- Task: carries one corner of a drone's liquid tank on a landing leg.
- Datum: the leg's axis at the height of the tank's ledge.
- Leg: 18 mm tube, leaning outward by 20° on its way down. The height on it is set at assembly, without holes in the leg.
- Tank: a level ledge facing down, with an M4 insert 36 mm inward of the datum.
- Room: a pocket in the tank ends 46.7 mm inward and 19 mm to each side. Outward and downward it is open.
- Load: 228 N down at the insert, from 15.5 kg at three times its weight on two of the four corners.
- Chemicals drip on it.
- 8,000 a year.

A slanted ring with a level tab is awkward to mill but easy to cast along the leg, so 8,000 a year go to die-cast A380. The bore is reamed to 18.2 mm, the screw holes are made in a jig, and the outside is painted.

The ring is 20 mm long and slit on its outer side, where the pocket is open. An M3 screw, 14.5 mm out from the leg's axis, pinches it, so the height can be set to suit a moulded tank.

The tab is 16 mm wide, 6 mm thick and 44 mm long, which leaves over 2 mm to the pocket's wall. Its top is level and carries the ledge, so the M4 screw only holds the tank down. From screw to ring the lever is about 22.5 mm: 228 N x 22.5 mm / 96 mm³ = 53 MPa, a third of the casting's yield.

The model, in CadQuery:

```python
"""Tank clamp."""

import math
import cadquery as cq

CLEARANCE = {3: 3.4, 4: 4.5, 5: 5.5}  # ISO 273 medium holes
SLIDE_PLAY = 0.2
LEG_D = 18
SPLAY = 20
SOCKET_D = 25
TANK_CLAMP_L, TAB_W, TAB_T, TAB_REACH, TAB_SCREW = 20, 16, 6, 44, 36


def sin(a):
    return math.sin(math.radians(a))


def cos(a):
    return math.cos(math.radians(a))


def tan(a):
    return math.tan(math.radians(a))


def boss(d, z0, z1, draft):
    """An upright pin, d across at z0, that narrows toward z1 by the draft."""
    r = d / 2
    profile = [(0, z0), (r, z0), (r - abs(z1 - z0) * tan(draft), z1), (0, z1)]
    return cq.Workplane("XZ").polyline(profile).close().revolve(360, (0, 0, 0), (0, 1, 0))


def drafted(x0, x1, half, r, z0, z1, draft):
    """A prism on a rounded outline that narrows from z0 toward z1 by the draft."""
    inset = abs(z1 - z0) * tan(draft)
    length, x = x1 - x0, (x0 + x1) / 2
    wide = cq.Sketch().rect(length, 2 * half).vertices().fillet(r)
    narrow = cq.Sketch().rect(length - 2 * inset, 2 * (half - inset)).vertices().fillet(r - inset)
    return (
        cq.Workplane("XY")
        .placeSketch(
            wide.moved(cq.Location(cq.Vector(x, 0, z0))),
            narrow.moved(cq.Location(cq.Vector(x, 0, z1))),
        )
        .loft(ruled=True)
    )


# the horizontal, seen from a leg
LEVEL = cq.Plane(origin=(0, 0, 0), xDir=(cos(SPLAY), 0, -sin(SPLAY)), normal=(sin(SPLAY), 0, cos(SPLAY)))


def under_level(depth=60):
    """All that lies up to depth below the horizontal through a leg's origin."""
    return cq.Workplane(LEVEL).rect(160, 160).extrude(-depth)


def leaning(x0, x1, half, r, thick):
    """A horizontal flange whose sides run along the leg, with draft."""
    grow = 20 * tan(1)
    return drafted(
        x0 * cos(SPLAY) - grow, x1 * cos(SPLAY) + grow, half + grow, r + grow, 20, -20, 1
    ).intersect(under_level(thick))


PINCH_AT, PINCH_W, CAST_SLIT = (LEG_D / 2 + 5.5, -13), 12, 2.5

clamp = (
    boss(SOCKET_D + 0.4, 6, -TANK_CLAMP_L, 1)
    .union(drafted(0, PINCH_AT[0] + 4.5, PINCH_W / 2 + 0.2, 1.5, 6, -TANK_CLAMP_L, 0.6))
    .intersect(under_level())
    .union(leaning(-TAB_REACH, 0, TAB_W / 2, 5, TAB_T))
)

# the slit narrows upward
slit_foot = CAST_SLIT / 2
slit_top = slit_foot - (TANK_CLAMP_L + 6) * tan(0.8)
slit = (
    cq.Workplane("YZ")
    .polyline([(-slit_foot, -TANK_CLAMP_L), (slit_foot, -TANK_CLAMP_L), (slit_top, 6), (-slit_top, 6)])
    .close()
    .extrude(30)
)

bore = (
    cq.Workplane("XY", origin=(0, 0, -TANK_CLAMP_L))
    .circle((LEG_D + SLIDE_PLAY) / 2)
    .extrude(TANK_CLAMP_L + 6)
)
tab_hole = cq.Workplane(LEVEL).center(-TAB_SCREW, 0).circle(CLEARANCE[4] / 2).extrude(-(TAB_T + 1))
pinch_clearance = (
    cq.Workplane("XZ", origin=(PINCH_AT[0], PINCH_W / 2, PINCH_AT[1]))
    .circle(CLEARANCE[3] / 2)
    .extrude(PINCH_W / 2)
)
pinch_thread = (
    cq.Workplane("XZ", origin=(PINCH_AT[0], 0, PINCH_AT[1]))
    .circle(3 / 2)
    .extrude(PINCH_W / 2 + 2)
)

result = clamp.cut(slit).cut(bore).cut(tab_hole).cut(pinch_clearance).cut(pinch_thread)
```
